Please design the base that holds the column of a power feeder's stand on a woodworking machine. Heights are from the machine's table.

- Table: four tapped M12 holes on a 90 mm square, centred on the column.
- Column: upright steel tube, 54.96 mm outside and 29 mm inside. Its lower end stands at 28 mm. It turns full circle when slack and must rest on something.
- A sliding clamp comes down the column, so stay below 150 mm.
- Lock screw, already chosen: M10 × 1.25, 48 mm long under its stem, on a 20 × 1.5 mm washer. A hand force of 200 N draws 21.6 kN.

Locked, the column must resist 510 N·m of twist and 585 N·m of bending. Count on dry friction of 0.15. The air is dusty. We build 400 a year.

The twist decides this part, because only friction holds it. I cast it in iron in sand, which suits 400 a year and a shape with a thick plate and a lug, then bore it to 55 mm.

The bore grips the tube from 28 to 146 mm. Below it a 50 mm hole leaves a ledge for the tube's end. A 3 mm slit runs from the top down to the plate, so the wall can close on the tube.

The lock screw sits in a lug 78 mm from the column's axis. The back wall, about 37 mm behind the axis, acts as the hinge: 21.6 kN × 115 / 37 = 67 kN on each side. Counted along two lines of contact only, friction then holds 2 × 0.15 × 67 kN × 27.5 mm = 550 N·m against 510. That margin is thin and needs a test.

The plate is about 120 mm square, with 13.5 mm holes and flat seats for the bolt heads, under which it is 28 mm thick.

The model, in CadQuery:

```python
"""Foot."""

import math
import cadquery as cq

SAND_DRAFT = 1.5
T_THREAD = 10
T_CLEAR = 11
T_WASHER_T = 1.5
T_SEAT_D = 20.5
TUBE_D = 55
CORED_D = 50
COLUMN_Z = (28, 535)
FOOT_LOCK = (78, 119)
LUG = 24
FOOT_W, FOOT_T, FOOT_H, FOOT_BOLTS, FOOT_BAND = 120, 28, 146, 90, (103, 135)
SLIT = 3
SAW_R = 62.5
CAST_R, CAST_EDGE = 8, 2.5  # the castings' corners and edges


def polar(r, angle, centre=(0, 0)):
    return (centre[0] + r * math.cos(math.radians(angle)), centre[1] + r * math.sin(math.radians(angle)))


def bearing_of(a, b):
    return math.degrees(math.atan2(b[1] - a[1], b[0] - a[0]))


def level(z):
    return cq.Workplane("XY", origin=(0, 0, z))


def belt(circles, plane):
    """The outline that a belt takes round circles (x, y, r), listed anticlockwise."""
    ways = [
        bearing_of(a, b) - math.degrees(math.acos((a[2] - b[2]) / math.dist(a[:2], b[:2])))
        for a, b in zip(circles, circles[1:] + circles[:1])
    ]
    path = plane.moveTo(*polar(circles[0][2], ways[-1], circles[0]))
    for k, c in enumerate(circles):
        after, wrap = circles[(k + 1) % len(circles)], (ways[k] - ways[k - 1]) % 360
        path = path.threePointArc(polar(c[2], ways[k - 1] + wrap / 2, c), polar(c[2], ways[k], c))
        path = path.lineTo(*polar(after[2], ways[k], after))
    return path.close()


def hexagon(flats, plane, turn, corner):
    """A hexagon with rounded corners."""
    r = (flats / 2 - corner) / math.cos(math.radians(30))
    return belt([(*polar(r, turn + 60 * k), corner) for k in range(6)], plane)


FOOT_SLITS = [((SAW_R, z), (160, z)) for z in (90, 150)]  # under and over the lug, down to the plate


def foot_casting():
    """It parts at x = 0."""
    w = FOOT_W / 2
    draft = math.radians(SAND_DRAFT)
    slope = math.tan(draft)

    # the plate as drafted for the +x half of the mould, carried on past the parting
    corner_r = 20
    cx, cy = w - corner_r, w + 1.5 - corner_r
    reach = (w + 1 - cy) * math.cos(draft) - cx * math.sin(draft)
    turn = 90 - SAND_DRAFT - math.degrees(math.acos(reach / corner_r))  # where the drafted side meets the corner
    side_x, side_y = polar(corner_r, turn, (cx, cy))
    mid_x, mid_y = polar(corner_r, turn / 2, (cx, cy))
    back_y = w + 1 + w * slope
    section = (
        cq.Workplane("XZ")
        .polyline([
            (-w - 10, -5),
            (w + 10, -5),
            (w + 10, FOOT_T + 3 - (w + 10) * slope),
            (-w - 10, FOOT_T + 3 + (w + 10) * slope),
        ])
        .close()
        .extrude(w + 10, both=True)
    )
    plate = (
        level(0)
        .moveTo(-w, -back_y)
        .lineTo(side_x, -side_y)
        .threePointArc((mid_x, -mid_y), (w, -cy))
        .lineTo(w, cy)
        .threePointArc((mid_x, mid_y), (side_x, side_y))
        .lineTo(-w, back_y)
        .close()
        .extrude(40)
        .intersect(section)
    )
    plate = (
        plate.edges()
        .filter(lambda e: e.BoundingBox().zmin > FOOT_T and e.Center().x > 1 - w)
        .fillet(CAST_EDGE)
    )

    stem = hexagon(81, level(FOOT_T - 5), 30, CAST_R).extrude(FOOT_BAND[0] - FOOT_T + 10, taper=SAND_DRAFT)
    side = (
        plate.union(stem)
        .edges(cq.selectors.BoxSelector((-45, -50, FOOT_T), (45, 50, FOOT_T + 5), boundingbox=True))
        .fillet(CAST_R / 2)
        .intersect(cq.Workplane("YZ").rect(4 * w, 4 * FOOT_H).extrude(2 * w))
    )
    foot = side.union(side.rotate((0, 0, 0), (0, 0, 1), 180))

    turned = (
        cq.Workplane("XZ")
        .polyline([
            (0, FOOT_BAND[0] - 4),
            (36, FOOT_BAND[0] - 4),
            (36, FOOT_BAND[0] - 1),
            (49, FOOT_BAND[0]),
            (49, FOOT_BAND[1] - 4),
            (35, FOOT_H),
            (0, FOOT_H),
        ])
        .close()
        .revolve(360, (0, 0, 0), (0, 1, 0))
    )
    band = hexagon(82, level(FOOT_BAND[0] - 10), 30, CAST_R).extrude(60).intersect(turned)

    # the lug, long for leverage; its flanks run into the band's flats without a notch
    flanks = (
        level(90)
        .polyline([
            (-38, 10), (38, 10), (41, 22), (LUG + 2, 68),
            (LUG + 2, 100), (-LUG - 2, 100), (-LUG - 2, 68), (-41, 22),
        ])
        .close()
        .extrude(60)
    )
    flanks = flanks.edges("|Z").filter(lambda e: 21 < e.Center().y < 23).fillet(CAST_R)
    flanks = flanks.edges("|Z").filter(lambda e: 67 < e.Center().y < 69).fillet(30)
    lug = (
        belt([(15, FOOT_LOCK[1] - 1, 20), (*FOOT_LOCK, 15)], cq.Workplane("YZ"))
        .extrude(42, taper=SAND_DRAFT)
        .mirror("YZ", union=True)
        .intersect(flanks)
    )
    return foot.union(band).union(lug)


# the column's bore
foot = (
    foot_casting()
    .cut(level(COLUMN_Z[0]).circle(TUBE_D / 2).extrude(FOOT_H - COLUMN_Z[0] + 2))
    .cut(level(0).circle(CORED_D / 2).extrude(FOOT_H + 2))
)

for start, end in FOOT_SLITS:
    foot = foot.cut(
        cq.Workplane("YZ", origin=(-SLIT / 2, (start[0] + end[0]) / 2, start[1]))
        .slot2D(end[0] - start[0] + 2 * SAW_R, 2 * SAW_R)
        .extrude(SLIT)
    )

# Down from the lug's face: the washer's seat, clearance as far as the slit, and the thread through the far jaw.
lug_face = cq.Workplane("YZ", origin=(-LUG, *FOOT_LOCK))
foot = (
    foot.cut(lug_face.workplane(offset=T_WASHER_T).circle(T_SEAT_D / 2).extrude(-T_WASHER_T - 25))
    .cut(lug_face.circle(T_CLEAR / 2).extrude(LUG))
    .cut(lug_face.circle(T_THREAD / 2).extrude(2 * LUG + 4))
)

# the bolt holes, spot-faced to the plate's thickness
foot = (
    foot.cut(level(FOOT_T).rarray(FOOT_BOLTS, FOOT_BOLTS, 2, 2).circle(20 / 2).extrude(4))
    .cut(level(0).rarray(FOOT_BOLTS, FOOT_BOLTS, 2, 2).circle(13.5 / 2).extrude(FOOT_T + 2))
)

result = foot
```
